This is the pressure body of a small gripper cylinder for 8 bar. Positions run rearward from its mounting shoulder. In front, a 24 mm clamp bore takes 21 mm of neck, and a 19 mm cup slides inside that neck.

A 20 mm piston works up to 36 mm. A sealed plug with a 20.9 mm rim starts at 2.5 mm, held by a 21 × 1 circlip and fitted from the front. A 12 mm press-in rod bush occupies 39 to 45 mm. M5 air fittings enter from below at 10 and 37.5 mm.

Behind, a steel flag on the rod moves between 51.5 and 63.5 mm and rises 8.6 mm above the axis. At 73.5 mm go an M8 × 1 stop, 3.5 mm above the axis, and a switch holder on two M3, 8 mm to each side. Accessories fit both flanks, 25 mm apart, at 20 mm: M4 at ±15 mm height and 4 mm pins at ±9 mm. Three hundred a year.

One milled block of aluminium 6061 joins pressure body, neck and rear support, so the stop and switches keep their places relative to the rod. The bore is turned, hard anodised and polished for the seals.

With flanks 25 mm apart, the wall beside the 20 mm bore is 2.5 mm, and 2 mm at the front port's relief. At 8 bar the hoop stress there is 0.8 × 10.5/2 = 4.2 MPa. The neck measures 23.98 mm outside and 21 mm inside, which leaves the cup 1 mm all round.

That 21 mm mouth runs on to 3.6 mm, then narrows through a 20° ramp. The circlip's groove lies in the wide part, and the front port opens into a relief just as wide. Seals pushed in from the front therefore touch no sharp edge.

Behind the 45 mm body, a bridge runs over the flag with its underside 9 mm above the axis, 0.4 mm clear. It ends in a 5.5 mm wall with the M8 × 1 and M3 threads.

The model, in build123d:

```python
"""Cylinder body."""

import math
from build123d import *

PITCH = {2.5: 0.45, 3: 0.5, 4: 0.7, 5: 0.8, 6: 1, 8: 1, 16: 1}  # M8 and M16 are fine threads
DRILL_POINT = 140
EDGE = 0.5  # chamfer on outer edges
LEAD = 0.3  # lead-in of small seats
SPIGOT_PLAY = 0.02
CLIP_T = 1
CLIP_SLOT = 1.1
CLAMP_BORE = 24
CYLINDER_L, CYLINDER_W, CYLINDER_H = 45, 25, 37
HOOD_STEP, BRIDGE_END, BRIDGE_UNDER, END_WALL_T, END_WALL_BOTTOM = 1, 73.5, 9, 5.5, -3.5
FLANK_X, FLANK_HOLES, FLANK_HOLE_D, FLANK_PINS, FLANK_PIN_D = 20, 30, 5, 18, 4
FLANK_SINK, FLANK_PIN_DEPTH = 5, 3.5
HEEL = 2  # chamfer under the body's rear face
END_STOP_Z = 3.5  # M8 x 1 for an optional stroke stop
HOLDER_Y = 8  # two M3 for the holder of the two proximity switches that read the flag
NECK_L = 21
BORE_D = 20
BORE_END = 39
PORTS_X, PORT_DEPTH, PORT_WAY, PORT_RELIEF_W = (10, 37.5), 5, 2, 2.4
BORE_CLIP_GROOVE, CLOSURE_X = 22, 2.5  # DIN 472 21 x 1
MOUTH_D, MOUTH_END, RAMP_ANGLE = 21, 3.6, 20  # circlip groove lies in this wider bore and front port in a relief as wide, which the seals pass untouched
RAMP = (MOUTH_D - BORE_D) / 2 / math.tan(math.radians(RAMP_ANGLE))
REAR_BUSH_D = 12
DOWN = (Align.CENTER, Align.CENTER, Align.MAX)
X, Y, Z = Vector(1, 0, 0), Vector(0, 1, 0), Vector(0, 0, 1)


def on(normal, points):
    """Places on a face that looks along normal."""
    return Locations(*[Plane(origin=point, z_dir=normal) for point in points])


def tap_drill(size):
    return round(size - PITCH[size], 2)


def core_depth(size, thread):
    return thread + 2 * PITCH[size]


def point_length(d):
    return d / 2 / math.tan(math.radians(DRILL_POINT / 2))


def bored(d, depth, lead=0):
    Cylinder(d / 2, depth, align=DOWN, mode=Mode.SUBTRACT)
    if lead:
        countersunk(d, lead)


def countersunk(d, lead, angle=45):
    Cone(d / 2, d / 2 + lead, lead / math.tan(math.radians(angle)), align=DOWN, mode=Mode.SUBTRACT)


def drilled(d, depth):
    bored(d, depth)
    with Locations((0, 0, -depth)):
        Cone(0, d / 2, point_length(d), align=DOWN, mode=Mode.SUBTRACT)


def tapped(size, thread):
    bored(size, thread)
    drilled(tap_drill(size), core_depth(size, thread))


def cut_box(x, y, z):
    """Takes away what lies in these three spans."""
    with Locations((min(x), min(y), min(z))):
        Box(abs(x[1] - x[0]), abs(y[1] - y[0]), abs(z[1] - z[0]), align=Align.MIN, mode=Mode.SUBTRACT)


def block_outline(w, low, high, plane=Plane.XY):
    """A rectangle with chamfered corners, centred across."""
    with BuildSketch(plane) as outline:
        with Locations((0, (low + high) / 2)):
            Rectangle(w, high - low)
        chamfer(outline.vertices(), EDGE)
    return outline.sketch


def barrel(d, start, end, lead=LEAD):
    """One diameter, chamfered at both ends."""
    return [(d - 2 * lead, start), (d, start + lead), (d, end - lead), (d - 2 * lead, end)]


NECK = barrel(CLAMP_BORE - SPIGOT_PLAY, -NECK_L, 0, EDGE)[:2] + [(CLAMP_BORE - SPIGOT_PLAY, 0)]
CYLINDER_BORE = [(MOUTH_D + 2 * LEAD, -NECK_L), (MOUTH_D, LEAD - NECK_L), (MOUTH_D, MOUTH_END), (BORE_D, MOUTH_END + RAMP), (BORE_D, BORE_END)]
RELIEF_X = (PORTS_X[0] - PORT_RELIEF_W / 2, PORTS_X[0] + PORT_RELIEF_W / 2)
PORT_RELIEF = [(BORE_D, RELIEF_X[0] - RAMP), *[(MOUTH_D, x) for x in RELIEF_X], (BORE_D, RELIEF_X[1] + RAMP)]
HOLDER_HOLES = [(BRIDGE_END, y, 0) for y in (-HOLDER_Y, HOLDER_Y)]
BRIDGE_W, BRIDGE_TOP = CYLINDER_W - 2 * HOOD_STEP, CYLINDER_H / 2 - HOOD_STEP


def flank_holes(pitch, side):
    return [(FLANK_X, side * CYLINDER_W / 2, z) for z in (-pitch / 2, pitch / 2)]


with BuildPart() as body:
    extrude(block_outline(CYLINDER_W, -CYLINDER_H / 2, CYLINDER_H / 2, Plane.YZ), CYLINDER_L)
    with BuildSketch(Plane.YZ.offset(CYLINDER_L)):  # the bridge, stepped in for a hood
        with Locations((0, END_WALL_BOTTOM)):
            Rectangle(BRIDGE_W, BRIDGE_TOP - END_WALL_BOTTOM, align=(Align.CENTER, Align.MIN))
    extrude(amount=BRIDGE_END - CYLINDER_L)
    cut_box((CYLINDER_L, BRIDGE_END - END_WALL_T), (-CYLINDER_W, CYLINDER_W), (-CYLINDER_H, BRIDGE_UNDER))
    with BuildSketch(Plane.XZ):
        with Locations((CYLINDER_L, -CYLINDER_H / 2)):
            RegularPolygon(HEEL, 4)
    extrude(amount=CYLINDER_W, both=True, mode=Mode.SUBTRACT)
    for section, mode in ((NECK, Mode.ADD), (CYLINDER_BORE, Mode.SUBTRACT), (PORT_RELIEF, Mode.SUBTRACT)):  # the bore is H8
        with BuildSketch(Plane.XY):
            Polygon((section[0][1], 0), *[(x, d / 2) for d, x in section], (section[-1][1], 0), align=None)
        revolve(axis=Axis.X, mode=mode)
    with on(-X, [(-NECK_L, 0, 0)]):
        bored(REAR_BUSH_D, NECK_L + CYLINDER_L)  # H7
    with on(X, [(CLOSURE_X - CLIP_T + CLIP_SLOT, 0, 0)]):
        bored(BORE_CLIP_GROOVE, CLIP_SLOT)
    with on(-Z, [(x, 0, -CYLINDER_H / 2) for x in PORTS_X]):
        tapped(5, PORT_DEPTH)
        bored(PORT_WAY, CYLINDER_H / 2 - BORE_D / 2 + 1)
    for side in (-1, 1):
        with on(side * Y, flank_holes(FLANK_HOLES, side)):
            bored(FLANK_HOLE_D, FLANK_SINK)
            bored(4, CYLINDER_W / 2)  # M4
        with on(side * Y, flank_holes(FLANK_PINS, side)):
            drilled(FLANK_PIN_D, FLANK_PIN_DEPTH)
    with on(X, [(BRIDGE_END, 0, END_STOP_Z)]):
        bored(8, END_WALL_T)
    with on(X, HOLDER_HOLES):
        bored(3, END_WALL_T)

result = body.part
```
